On a survey drone the arms unplug by hand, and this is the body's half of the joint for arms with anticlockwise rotors. It sits in a sheet-metal stub, 44 mm bore and 46 mm outside, which has holes for four M3 screws 21.5 mm inboard of the stub's nominal end, at 60, 120, 240 and 300 degrees from straight down. The sheet is trimmed 0.5 mm short of that end; a jig sets the socket, and adhesive fills the gap. The arm's 36 mm spigot, which widens to a close-fitting 37 mm over its outer 9.5 mm, enters 30 mm deep from a face 14.5 mm outboard of the nominal end, with a 1.5 mm O-ring, 36.5 mm over its outside, near its tip. Its 3 mm key pins stand 7 mm inside that face, one straight up and one at 90 degrees to it, on the right as one looks into the socket; clockwise arms have theirs elsewhere and must not enter. An M44 × 1.5 collar pulls the joint shut over a second O-ring that resists loosening. A contact insert, 31.9 mm across with a 35.6 mm flange and a 3.9 mm key that points straight down and reaches 17.2 mm from the axis, sits 18.5 mm inboard. The joint carries 28 N m in rain; 360 a year.

Almost every surface is round about one axis, so the socket is turned from 6061-T6 tube and anodised. Over 30 mm of depth, 28 N m becomes a couple of about 0.9 kN. The thinnest ring, 39.5 mm outside and 36 mm inside, sees about 15 MPa.

That ring is a waist between two 43.7 mm lands and holds adhesive. The inner end is thick, with a 32 mm bore, which gives the screws nearly 6 mm of wall to thread into and the insert a shoulder to sit on. A broached 4 mm keyway clocks the insert.

The key slots would cut the O-ring, so they lie in a 37 mm mouth that the ring passes unsqueezed. A 20 degree ramp then closes it to 36 mm. The working slot is 3.1 mm wide; the coding slot is 4 mm, so the two keys don't fight. Behind the thread, a 2.5 mm groove holds the collar's O-ring.

The model, in CadQuery:

```python
"""Socket. z = 0 is the stub's nominal end; z points outboard along the arm and x straight down, and angles count from x towards y."""

import math
import cadquery as cq

BOND = 0.3  # play of a bonded round seat
WALL = 1  # pressed aluminium
STUB_R = 23
STUB_END = 360
STUB_BORE = 2 * (STUB_R - WALL)
FIT_D = 36
INSERT_BORE = 32
MOUTH_D, MOUTH_DEEP, MOUTH_RAMP = 37, 10, 20  # the keys' slots lie in this wider land, which the O-ring passes unsqueezed
INSERT_KEY = (4, 17.5)
THREAD_D = 44
THREAD_RELIEF_D = 41.5
SOCKET_BACK, SOCKET_STEP, SOCKET_FLANGE, SOCKET_THREAD, SOCKET_NOSE = -25.5, -18.5, 1.5, 4, 14.5
SOCKET_WAIST_D, SOCKET_WAIST = 39.5, (-17, -6)  # between the two bonded lands
KEY_SLOT = (3.1, 9)
KEYS, CODE_SLOT = {1: (180, 90), -1: (180, 315)}, 4  # a second, looser key codes the hand: no arm enters a socket of the other hand, however it is turned
STUB_SCREW_AT = 338.5
RING_SCREWS = (60, 120, 240, 300)


def tan(degrees):
    return math.tan(math.radians(degrees))


def turned(*outline):
    """A body of revolution about z from its (diameter, z) corners; a third number chamfers that corner."""
    corners = [cq.Vector(c[0] / 2, c[1]) for c in outline]
    points = []
    for i, (_, _, *edge) in enumerate(outline):
        corner = corners[i]
        if edge:
            for other in (corners[i - 1], corners[(i + 1) % len(corners)]):
                points.append(corner + (other - corner).normalized() * edge[0])
        else:
            points.append(corner)
    return cq.Workplane("XZ").polyline(points).close().revolve(360, (0, 0, 0), (0, 1, 0))


MOUTH_FLOOR = SOCKET_NOSE - MOUTH_DEEP
RAMP_FOOT = MOUTH_FLOOR - (MOUTH_D - FIT_D) / 2 / tan(MOUTH_RAMP)
hand = 1

seat = STUB_BORE - BOND
socket = turned((INSERT_BORE, SOCKET_BACK), (seat, SOCKET_BACK, 0.8), (seat, SOCKET_WAIST[0]), (SOCKET_WAIST_D, SOCKET_WAIST[0]), (SOCKET_WAIST_D, SOCKET_WAIST[1]), (seat, SOCKET_WAIST[1]),
                (seat, 0), (2 * STUB_R, 0), (2 * STUB_R, SOCKET_FLANGE), (THREAD_RELIEF_D, SOCKET_FLANGE), (THREAD_RELIEF_D, SOCKET_THREAD), (THREAD_D, SOCKET_THREAD), (THREAD_D, SOCKET_NOSE, 1),
                (MOUTH_D, SOCKET_NOSE, 0.6), (MOUTH_D, MOUTH_FLOOR), (FIT_D, RAMP_FOOT), (FIT_D, SOCKET_STEP), (INSERT_BORE, SOCKET_STEP))

for angle, width in zip(KEYS[hand], (KEY_SLOT[0], CODE_SLOT)):  # the keys' slots
    slot = (
        cq.Workplane("XY", origin=(FIT_D / 2, 0, SOCKET_NOSE - KEY_SLOT[1]))
        .box(12, width, KEY_SLOT[1], centered=(True, True, False))
        .rotate((0, 0, 0), (0, 0, 1), angle)
    )
    socket = socket.cut(slot)

socket = socket.cut(cq.Workplane("XY").box(INSERT_KEY[1], INSERT_KEY[0], -2 * SOCKET_BACK, centered=(False, True, True)))  # the receptacle's keyway

screw = cq.Workplane("YZ", origin=(FIT_D / 2, 0, STUB_SCREW_AT - STUB_END)).circle(3 / 2).extrude(5, both=True)
for angle in RING_SCREWS:
    socket = socket.cut(screw.rotate((0, 0, 0), (0, 0, 1), angle))

result = socket
```
